A servo drive for a 40 °C cabinet needs a cover for its right flank, roof and floor. x runs right from the drive's left side, y back from its front, z up from its foot.

- Heat sink: edge at x 30. Ledges with outer faces at z 3.1 and 166.9 carry barbs 1.5 high and 9.6 wide at y 50 and 165, x 34.5 to 36.6. Back plate's front face at y 178 to 179; three stops on it, at z 45, 85 and 125, stand forward to y 176.5 at x 30 and to y 177.4 at x 77.9, where they back the flank from inside.
- Front cover: flank at x 80, rear edge at y 16.3. Two latches, 16 wide and 1.2 thick, at z 23.5 and 146.5, reach y 25.7; each has a window from y 19.5 to 23, 9 high. Seven tongues, 1.5 thick, back the flank from inside at x 74.6 to 77.9 and reach y 20.5; they lie at z 11.5, 35.5, 60, 85, 110, 134.5 and 158.5.
- Two dust plugs, 11.4 × 13, pass the roof at x 50, y 26.5 and 42.5, into RJ45 sockets whose tops lie at z 166.4.
- A short key must reach an M5 screw at x 75, z 165 on the back plate.
- Contents reach x 70; below z 30 the fan's seat reaches x 75.
- Fan air rises from floor to roof. Mains voltage inside, IP20.
- 20,000 a year.

The cover must clip on, breathe and resist fire beside mains parts, so it is moulded in PC-ABS V0 with 2 mm walls. The core draws out of the open left side; two slides form the vents in roof and floor.

Slots 2.2 mm wide, in eight rows with two more along the roof's outer edge, pass the air but no finger. The row nearest the heat sink also holds the windows for its barbs. Two openings of 12 × 13.5 mm clear the dust plugs.

The large flank would bow, so a grid of ribs 1.2 mm thick and 6 mm high stiffens it. The ribs end at x 72, clear of the contents, and begin at z 32, above the fan.

The cover's latches lie in beds 1.3 mm deep, each with a barb 0.9 mm high. The wall is 1 mm thicker behind them, which leaves 1.7 mm. A notch 10 mm wide and 9 mm deep in the rear of the roof, starting at y 103, lets a short key reach the M5 screw.

The part in CadQuery (millimetres):

```python
"""Right shell."""

from math import radians, sqrt, tan
import cadquery as cq

FIN_DRAFT = 1
MOULD_DRAFT = 0.5
WIDTH, DEPTH, HEIGHT = 80, 183, 170
WALL, CASE_LOW, CASE_TOP, FRONT_DEPTH, GAP = 2, 1, 169, 16.3, 0.2
SINK_RIGHT = 30
BACK_T = 4
NOTCH_W, NOTCH_H, NOTCH_START, NOTCH_FULL = 10, 9, 103, 121
LINE_W, LINE_DEPTH = 0.7, 0.4
BAND_Z, BAND_PITCH, BAND_LINES, SIDE_LINES = 142.5, 1.7, 6, (139, 163.5)
LATCH_Z, LATCH_W, LATCH_END, LATCH_T, LATCH_WINDOW = (23.5, 146.5), 16, 25.7, 1.2, (19.5, 23, 9)
LATCH_BARB = 0.9
RIB_T, RIB_Y, RIB_Z, RIB_FRONT, RIB_TOP = 1.2, range(34, 155, 20), (55, 85, 115), 22, 155  # the grid inside the shell
VENT_W, VENT_PITCH, VENT_ROWS, VENT_FIRST = 2.2, 4.4, 8, 5.5
VENTS = [(60, 70), (72.5, 82.5), (85, 95), (97.5, 120), (122.5, 145), (147.5, 157.5), (160, 170)]
EDGE_VENTS = (3.9, 8.3)  # two more rows, measured from the shell's flank
CATCH_Y = (50, 165)
CATCH_W = 10
RJ45_X = 50
RJ45_Y = (26.5, 42.5)
BACK_Y = DEPTH - BACK_T

side, rim = WIDTH, SINK_RIGHT
rib_h, rib_low = 6, 32  # its ribs begin above the fan
front = FRONT_DEPTH + GAP


def slope(angle):
    return tan(radians(angle))


def at_x(x):
    """Workplane with y across and z up; positive depths run toward +x."""
    return cq.Workplane("YZ", origin=(x, 0, 0))


def at_z(z):
    return cq.Workplane("XY", origin=(0, 0, z))


def back_face(x):
    """Where the drafted front of the back plate lies."""
    return BACK_Y - (WIDTH - SINK_RIGHT - abs(x - SINK_RIGHT)) * slope(FIN_DRAFT)


def shell_notch(wall=0):
    """The way for a short key to the M5 screw; with wall, the same seen from inside the shell."""
    run = (NOTCH_FULL - NOTCH_START) / NOTCH_H
    floor, shift = CASE_TOP - (NOTCH_H + wall), wall * (sqrt(1 + run**2) - run)
    points = [
        (NOTCH_FULL - shift - 16 * run, floor + 16),
        (NOTCH_FULL - shift, floor),
        (DEPTH + 5, floor),
        (DEPTH + 5, floor + 16),
    ]
    outline = cq.Sketch().polygon(points + points[:1]).vertices(">>X[1]").fillet(5 + wall)
    return at_x(side).placeSketch(outline).extrude(-(NOTCH_W + wall), taper=1)


def latch_pad(x, z, length, width, depth, radius, draft=0):
    """A rounded pad around a latch, running from x into the shell."""
    outline = cq.Sketch().rect(length, width).vertices().fillet(radius)
    return cq.Workplane("YZ", origin=(x, front, z)).placeSketch(outline).extrude(-depth, taper=draft)


def shell_openings(shell):
    """Windows for the heat sink's barbs, the vents, and the openings over the RJ45 sockets."""
    rows = [rim + VENT_FIRST + row * VENT_PITCH for row in range(VENT_ROWS)]
    edge_rows = [side - x for x in EDGE_VENTS]
    spans = {(y - CATCH_W / 2, y + CATCH_W / 2): rows[:1] for y in CATCH_Y} | {span: rows for span in VENTS}
    deep = WALL + 0.6
    for (y0, y1), xs in spans.items():
        places = [(x, (y0 + y1) / 2) for x in xs]
        shell = shell.cut(at_z(CASE_LOW).pushPoints(places).rect(VENT_W, y1 - y0).extrude(deep))
        shell = shell.cut(at_z(CASE_TOP).pushPoints(places).rect(VENT_W, y1 - y0).extrude(-deep))
    for y0, y1 in VENTS[1:3]:
        places = [(x, (y0 + y1) / 2) for x in edge_rows]
        shell = shell.cut(at_z(CASE_TOP).pushPoints(places).rect(VENT_W, y1 - y0).extrude(-deep))
    for y0, y1 in VENTS[4:]:  # in the notch's floor
        places = [(x, (y0 + y1) / 2) for x in edge_rows]
        shell = shell.cut(
            at_z(CASE_TOP).pushPoints(places).rect(VENT_W + 0.2, y1 - y0).extrude(-NOTCH_H - deep, taper=MOULD_DRAFT)
        )
    return shell.cut(at_z(CASE_TOP).pushPoints([(RJ45_X, y) for y in RJ45_Y]).rect(12, 13.5).extrude(-deep))


shell = (
    at_z(CASE_LOW)
    .polyline([
        (side, front),
        (side, back_face(side) - GAP),
        (rim, back_face(rim) - GAP),
        (rim, front + (side - rim) * slope(MOULD_DRAFT)),
    ])
    .close()
    .extrude(CASE_TOP - CASE_LOW)
    .edges("|Y")
    .edges(">X")
    .fillet(0.8)
)

cavity = (
    at_x(rim)
    .center(DEPTH / 2, HEIGHT / 2)
    .rect(DEPTH + 4, CASE_TOP - CASE_LOW - 2 * WALL)
    .extrude(side - WALL - rim, taper=MOULD_DRAFT)
    .cut(shell_notch(WALL))
)
for z in LATCH_Z:
    cavity = cavity.cut(latch_pad(side - WALL, z, 2 * (LATCH_END + WALL - front), LATCH_W + 2 * WALL, 1, 3, 20))

shell = shell_openings(shell.cut(cavity).cut(shell_notch()))

inside = side - WALL
shell = shell.union(
    at_x(inside)
    .pushPoints([(y, (rib_low + RIB_TOP) / 2) for y in RIB_Y])
    .rect(RIB_T, RIB_TOP - rib_low)
    .extrude(-rib_h, taper=MOULD_DRAFT)
)
shell = shell.union(
    at_x(inside)
    .pushPoints([((RIB_FRONT + RIB_Y[-1]) / 2, z) for z in RIB_Z])
    .rect(RIB_Y[-1] - RIB_FRONT, RIB_T)
    .extrude(-rib_h, taper=MOULD_DRAFT)
)

# Styling lines
for k in range(BAND_LINES):
    end = SIDE_LINES[k in (0, BAND_LINES - 1)]
    shell = shell.cut(
        at_x(side)
        .center((front + end) / 2, BAND_Z + k * BAND_PITCH)
        .rect(end - front, LINE_W)
        .extrude(-LINE_DEPTH)
    )
shell = shell.cut(
    at_x(side).pushPoints([(y, HEIGHT / 2) for y in SIDE_LINES]).rect(LINE_W, HEIGHT).extrude(-LINE_DEPTH)
)
shell = shell.cut(
    at_x(side - NOTCH_W)
    .pushPoints([(y, CASE_TOP) for y in SIDE_LINES])
    .rect(LINE_W, 2 * NOTCH_H - 1)
    .extrude(-LINE_DEPTH)
)

# Beds and barbs for the front cover's latches
bed = side - (LATCH_T + 0.1)
start, end, high = LATCH_WINDOW
for z in LATCH_Z:
    shell = shell.cut(latch_pad(side, z, 2 * (LATCH_END + 0.6 - front), LATCH_W + 0.8, side - bed, 2.4))
    shell = shell.union(
        at_z(z - high / 2 + 0.4)
        .polyline([
            (bed, start + 0.4),
            (bed + LATCH_BARB, end - 1),
            (bed + LATCH_BARB, end - 0.1),
            (bed, end - 0.1),
        ])
        .close()
        .extrude(high - 0.8)
    )

result = shell
```
